At the end of the cart's forearm two parallel bars, one above the other, hold the wrist. I need the cheek that joins them to the wrist's front plate, one on each side of the bars: 50 a year.

Origin: the lower bar's pin, x toward the tool, z up. Both pins are 12 mm, at z 0 and 105. The bars are 53 mm wide over their bushes and turn up to 12 degrees between the cheeks. The front plate is 80 mm wide; its rear face is at x 31 and runs from z -64 to 129. The cheeks carry it.

Weight and torque of the rolling head load each pin hole with up to 2 kN along the bars, in either direction. The pins' length will follow your thickness.

The cheek is a flat plate loaded in its own plane, so I cut it by laser from 6 mm S235. At 2 kN a 12 mm hole bears with 28 MPa. The plate ends at x -13, which leaves 7 mm behind the hole; tearing that out means shearing 2 x 7 x 6 mm², so the stress there is about 24 MPa.

The front edge is straight and runs the whole 193 mm from z -64 to 129, to give the weld the full height of the front plate. Behind it the plate is wide only around the two pins. Between them, and below the lower one, it is cut back to x 14, where no pin bears. The corners away from the weld have 4 mm radii.

The pin holes are drilled and reamed after welding, so that both cheeks line up and the bars turn freely. The part is flat and symmetrical through its thickness, so one cut piece serves both sides.

CAD program (CadQuery, mm):

```python
"""Wrist side."""

import cadquery as cq

BAR_PITCH = 105
CHEEK_T = 6
LINK_PIN_D = 12
STRAP_END = 25
WRIST_X = (-13, 31)
WRIST_Z = (-64, 129)
WRIST_NOTCH = 14


(x0, x1), (z0, z1), e = WRIST_X, WRIST_Z, STRAP_END
side = (
    cq.Workplane("XZ")
    .polyline([(x1, z0), (x1, z1), (x0, z1), (x0, BAR_PITCH - e), (WRIST_NOTCH, BAR_PITCH - e), (WRIST_NOTCH, e), (x0, e), (x0, -e), (WRIST_NOTCH, -e), (WRIST_NOTCH, z0)])
    .close()
    .extrude(CHEEK_T / 2, both=True)
    .edges("|Y")
    .filter(lambda edge: edge.Center().x < x1 - 1)
    .fillet(4)
    .faces("<Y")
    .workplane(origin=(0, 0, 0))
    .pushPoints([(0, z) for z in (0, BAR_PITCH)])
    .hole(LINK_PIN_D)
)

result = side
```
